This piece closes the bottom of a cart's side frame and is what the parked cart stands on. Take the floor and the frame's mid-depth as datums.

Its two ends point up and meet 20 mm tubes, 1.5 mm in the wall, at a height of 165 mm, centred 199 mm in front and behind. A flat bar, 378 mm long, joins its legs between heights of 110 and 150. A cross member with an end 31 mm wide meets the inner side of its bottom run at mid-depth, centred 10 mm up. A wheel plate backs the rear leg above 80.

Up to 800 N can come down on one foot. The further forward and back it bears on the floor, the steadier the cart. Once joined, the frame is a sealed ring that gets welded, painted and rained on, so air and water need a way out. 6,000 a year.

To butt cleanly on its neighbours, the foot is the same 20 x 1.5 tube, in S235 steel, bent to a short U and welded at both ends. The bottom run is centred 10 mm up, so the tube lies on the floor.

The bend radius is a compromise. A tight bend gives a longer foot but strains the tube more. At 70 mm, or 3.5 diameters, the run is flat for 129 mm each way from mid-depth. The bends end at a height of 80 mm, which leaves 85 mm of straight leg: enough for the bender's clamp, and for the flat bar to meet straight tube from 110 up.

A 3 mm hole goes through the underside only, 60 mm from mid-depth. It lets hot air out during welding and water out afterwards, and it is clear of the cross member's weld, which ends about 15 mm from the middle. The foot is powder coated with the frame.

The model, in FreeCAD:

```python
"""Loop foot."""

import math

import FreeCAD as App
import Part
from FreeCAD import Vector

DEPTH = 418
TUBE_D, BEND_R = 20, 70
TUBE_WALL = 1.5
SEAM_Z = 165  # butt welds between loop and foot; a whole loop would strike the bender, so it has a front seam too, ground flush
VENT_D = 3
VENT_Y = 60
UPRIGHT_Y = (DEPTH - TUBE_D) / 2


def hoop(rear, run, front):
    """Tube bent to a U: the heights of its rear end, its level run and its front end."""
    bend_z = run + BEND_R if rear > run else run - BEND_R
    front_bend_z = run + BEND_R if front > run else run - BEND_R
    bend_y = UPRIGHT_Y - BEND_R
    c = math.sqrt(0.5)
    rear_bend = Part.Arc(
        Vector(0, UPRIGHT_Y, bend_z),
        Vector(0, bend_y + BEND_R * c, bend_z + (run - bend_z) * c),
        Vector(0, bend_y, run),
    )
    front_bend = Part.Arc(
        Vector(0, -bend_y, run),
        Vector(0, -bend_y - BEND_R * c, front_bend_z + (run - front_bend_z) * c),
        Vector(0, -UPRIGHT_Y, front_bend_z),
    )
    path = Part.Wire([
        Part.makeLine(Vector(0, UPRIGHT_Y, rear), Vector(0, UPRIGHT_Y, bend_z)),
        rear_bend.toShape(),
        Part.makeLine(Vector(0, bend_y, run), Vector(0, -bend_y, run)),
        front_bend.toShape(),
        Part.makeLine(Vector(0, -UPRIGHT_Y, front_bend_z), Vector(0, -UPRIGHT_Y, front)),
    ])

    def sweep(radius):
        circle = Part.makeCircle(radius, Vector(0, UPRIGHT_Y, rear), Vector(0, 0, 1))
        return path.makePipeShell([Part.Wire([circle])], True, False)

    return sweep(TUBE_D / 2).cut(sweep(TUBE_D / 2 - TUBE_WALL))


vent = Part.makeCylinder(VENT_D / 2, TUBE_D, Vector(0, VENT_Y, -TUBE_D / 2))
foot = hoop(SEAM_Z, TUBE_D / 2, SEAM_Z).cut(vent)

result = foot
Part.show(result)
```
